Fitters lay a drive belt over its pulley through a window in a robot's forearm, and later pluck the belt there to check its tension. The window needs a removable lid. All sizes are from its centre.

- Window: a slot 24 x 42 mm with round ends.
- Two M4 threads, 29 mm either side of centre along the slot, 10 deep.
- The flat boss round the window is 45 mm wide at its middle and 77 mm long overall, narrowing to a round ear at each thread.
- A gasket, 0.42 mm thick when clamped, lies between boss and lid.
- Must keep out water jets and oil mist; no mechanical load apart from the gasket's pressure and knocks.
- Two per robot: 3,000 a year.

A flat lid is enough, as nothing stands out of the window. I laser-cut it from 5052 aluminium sheet and paint it; at this size a stamping tool would save little.

The outline follows the boss: a 44 mm disc in the middle and a 9 mm radius round each screw, 76 mm long in all. That covers the window with 10 mm of sealing width at the middle of its sides and about 6 mm towards its ends. Between the window's end and each screw hole, 5.7 mm remains for the gasket.

Only two screws hold the lid, so the sheet itself must press the gasket along the middle. I take 3.04 mm; a 1.5 mm sheet would bend about eight times as much under the same pressure.

The holes are 4.5 mm. An M4 x 12 screw passes lid and gasket and still has 8.5 mm in the thread.

The part in CadQuery (millimetres):

```python
"""Belt hatch. Closes the window through which a motor belt is laid on its pulley, and later plucked."""

import math
import cadquery as cq

CLEARANCE = {4: 4.5}
HATCH = dict(length=44, width=76, ear=9, sheet=3.04, screws=58)

radius = HATCH["length"] / 2
ear = HATCH["ear"]
screw_y = HATCH["screws"] / 2
end_y = HATCH["width"] / 2

# The straight flanks touch the middle circle and the ears at the same angle
angle = math.asin((radius - ear) / screw_y)
x, y = radius * math.cos(angle), radius * math.sin(angle)
ear_x, ear_y = ear * math.cos(angle), screw_y + ear * math.sin(angle)

hatch = (
    cq.Workplane("XY")
    .moveTo(x, -y)
    .threePointArc((radius, 0), (x, y))
    .lineTo(ear_x, ear_y)
    .threePointArc((0, end_y), (-ear_x, ear_y))
    .lineTo(-x, y)
    .threePointArc((-radius, 0), (-x, -y))
    .lineTo(-ear_x, -ear_y)
    .threePointArc((0, -end_y), (ear_x, -ear_y))
    .close()
    .pushPoints([(0, -screw_y), (0, screw_y)])
    .circle(CLEARANCE[4] / 2)
    .extrude(HATCH["sheet"])
)

result = hatch
```
